Design the short shaft on which the post of a hand-moved jib turns, one at each end of the post. It is welded into a 15.88 mm cap plate with a 40.4 mm hole and runs in a bearing insert of 40 mm bore, 49 mm long and 53 mm across its end; that end stands 20 mm from the lower cap and 23 mm from the upper one, and the bearing's centre lies 30 mm further in. Each shaft takes about 8 kN sideways, and the lower one also passes 2.5 kN of weight into its bearing.

Two things matter here: a true 40 mm seat, and a face that rests on the lower bearing. I turn the stub from S235 bar, with seat and shoulder cut in one chucking so that they run square to each other. Paint is masked off the seat.

The seat is 39.98 mm across and 45 mm long, so it ends inside the insert. Its root lies up to 33 mm from the bearing's centre, at the top. There the side load gives 8 kN × 33 mm = 264 N m, or 42 MPa, and plain structural steel that welds easily is enough.

The shoulder is 50 mm across and 20 mm long. It fills the lower gap and bears on the insert's end. The same length leaves 3 mm free at the top, which takes up the post's length tolerance, so one part serves both ends.

A 40 mm spigot, 14 mm long, centres the stub in the cap. It stops about 2 mm short of the far face.

The part in CadQuery (millimetres):

```python
"""Slew stub."""

import cadquery as cq

STUB_D, STUB_L, STUB_SHOULDER_D, STUB_SHOULDER_L, STUB_SPIGOT_L = 40, 45, 50, 20, 14
EDGE = 1.0

spigot = (
    cq.Workplane("XY", origin=(0, 0, -STUB_SPIGOT_L))
    .circle(STUB_D / 2)
    .extrude(STUB_SPIGOT_L)
    .faces("<Z")
    .edges()
    .chamfer(EDGE)
)

shoulder = (
    cq.Workplane("XY")
    .circle(STUB_SHOULDER_D / 2)
    .extrude(STUB_SHOULDER_L)
    .edges("%CIRCLE")
    .chamfer(EDGE)
)

stub = (
    cq.Workplane("XY", origin=(0, 0, STUB_SHOULDER_L))
    .circle((STUB_D - 0.02) / 2)  # 40 h7
    .extrude(STUB_L)
    .faces(">Z")
    .edges()
    .chamfer(EDGE)
)

result = shoulder.union(spigot).union(stub)
```
